Each end of a truck's control box shows its state by a green or red light. You are designing the lens.

- It sits in a plastic end cap with a skin 4 mm thick. The window in the skin is 26 mm wide and 256 mm long, with round ends.
- Behind the skin is a recess of the same shape, 32.4 mm wide and 262.4 mm long.
- The lens goes in from behind and must not fall out or be pushed in from outside by a finger.
- The lamp board's face is 8.4 mm behind the skin. Leave at least 5 mm for lamps and screw heads.
- People should see the light from along the aisle too, not only from straight ahead.
- Indoor use, wiped with mild cleaner. 400 a year.

Acrylic passes both colours well and mills cleanly, and 400 pieces a year don't call for a mould. The lens is cut from sheet in two steps.

The rear step is a rim 32 mm wide, 262 mm long and 3 mm thick. It bears on the back of the skin, so the lens can't fall out, and glue on the rim keeps it from being pushed in. Behind it 5.4 mm stay free for the lamps.

The front step fills the window at 25.6 mm wide, which leaves 0.2 mm all round. It is 5 mm high, so it stands 1 mm proud of the skin. That edge catches the eye from the side. Round ends suit the window and can be milled with any cutter.

The part in build123d (millimetres):

```python
"""Light strip."""

from build123d import *

END_SKIN = 4
STRIP_W = 26
STRIP_L = 256
STRIP_FLANGE = 3
SIDES = (-1, 1)


def slot(a, b, width, plane=Plane.XY):
    with BuildSketch(plane) as sketch:
        SlotCenterPoint(((a[0] + b[0]) / 2, (a[1] + b[1]) / 2), b, width)
    return sketch.sketch


UP = (0, 0, 1)
DOWN = (0, 0, -1)

ends = [(0, s * (STRIP_L - STRIP_W) / 2) for s in SIDES]
with BuildPart() as part:
    extrude(slot(*ends, STRIP_W + 2 * STRIP_FLANGE), amount=3, dir=DOWN)
    extrude(slot(*ends, STRIP_W - 0.4), amount=END_SKIN + 1, dir=UP)

result = part.part
```
